A drone's rear arms are channels, open below. Close them, hide the wires and hold the lamp's lens up. Left and right arms are mirror images; two a drone makes 100,000 pieces a year.

From the hinge axis and the arm's underside (z up, x to the motor):
- The channel is 8.6 wide inside. It starts at the hinge barrel, 7.2 in radius, and ends in a round pod of 10.05 inner radius about x 78.
- Bosses at x 24 and 58 end at z 2.5 and take 1.4 × 4 screws, heads 2.7 across and 1.15 high.
- The lens, 17 × 5, looks down at x 39 and stands out 1.2 below the arm; its flange, 20.8 × 8, rests at z 1.2.
- In the pod, the motor's floor has its underside at z 4.4. Three screw heads, 3.2 across, hang to z 3.1 on an 11 circle, the first at the outer end. The shaft ends at z 3.8.

Nothing else may hang below the arm. It gets pressed by fingers.

Because the plate is symmetrical about the arm's line, one tool serves both hands. It is moulded in 30% glass-filled nylon, which keeps a strip 8.3 wide and 1.2 thick stiff, and lies inside the arm's walls, flush below, with 0.15 of gap.

Two bosses, 5 across, rise to z 2.5 and meet the arm's own, so the screws don't bend the plate. Wells 1.3 deep sink their 1.15 heads. The lens drops through a window of 17.2 × 5.2 and rests by its flange on the plate.

The second screw is at x 58, and the plate goes on for another 30 mm under the motor. A thumb there would push it in. Two pillars, 2.2 across, therefore stand up to the motor's floor at z 4.4. They are 7.8 from the motor's axis, at 58° either side of the arm's line, between the screw heads.

The model, in CadQuery:

```python
"""Rear arm cover. Closes the arm from below."""

import math
import cadquery as cq

WALL = 1.2
DRAFT = 0.7
SMALL_SCREW = (1.4, 4, 1.1, 1.6, 2.7, 1.15)
ARM_L = 78
ARM_W = 11
BARREL_R = 7.2
POD_R = 11.25
COVER_SCREWS, COVER_SEAT = (24, 58), 1.3
LENS_X = 39
LENS_L = 17
LENS_W = 5
POD_FLOOR = (4.4, 6)


def tan(degrees):
    return math.tan(math.radians(degrees))


def polar(r, degrees):
    return r * math.cos(math.radians(degrees)), r * math.sin(math.radians(degrees))


def post(z0, z1, d, draft=DRAFT):
    """A round boss or core pin, d across at z0, narrowing toward z1."""
    height = abs(z1 - z0)
    direction = cq.Vector(0, 0, math.copysign(1, z1 - z0))
    return cq.Solid.makeCone(d / 2, d / 2 - height * tan(draft), height, cq.Vector(0, 0, z0), direction)


def pairs(*points):
    return [(x, side * y) for x, y in points for side in (1, -1)]


cover_screws = [(x, 0) for x in COVER_SCREWS]
inset = WALL + 0.15

plate = (
    cq.Workplane("XY")
    .center((BARREL_R + 0.3 + ARM_L) / 2, 0)
    .rect(ARM_L - BARREL_R - 0.3, ARM_W - 2 * inset)
    .extrude(WALL)
)
pod = cq.Workplane("XY").center(ARM_L, 0).circle(POD_R - inset).extrude(WALL)
lens = (
    cq.Workplane("XY")
    .center(LENS_X, 0)
    .rect(LENS_L + 0.2, LENS_W + 0.2)
    .extrude(WALL)
    .edges("|Z")
    .fillet(1.6)
)
bosses = (
    cq.Workplane("XY", origin=(0, 0, 0.5))
    .pushPoints(cover_screws)
    .circle(5 / 2)
    .extrude(COVER_SEAT + WALL - 0.5)
)
# pillars that bear on the motor's floor
pillars = (
    cq.Workplane("XY")
    .pushPoints([(ARM_L + x, y) for x, y in pairs(polar(7.8, 58))])
    .eachpoint(post(0.5, POD_FLOOR[0], 2.2))
)
cover_wells = (
    cq.Workplane("XY")
    .pushPoints(cover_screws)
    .eachpoint(post(COVER_SEAT, -1, SMALL_SCREW[4] + 0.3, -2))
)
screw_holes = cq.Workplane("XY").pushPoints(cover_screws).circle(SMALL_SCREW[3] / 2).extrude(4)

result = (
    plate.union(pod)
    .cut(lens)
    .union(bosses)
    .union(pillars)
    .cut(cover_wells)
    .cut(screw_holes)
)
```
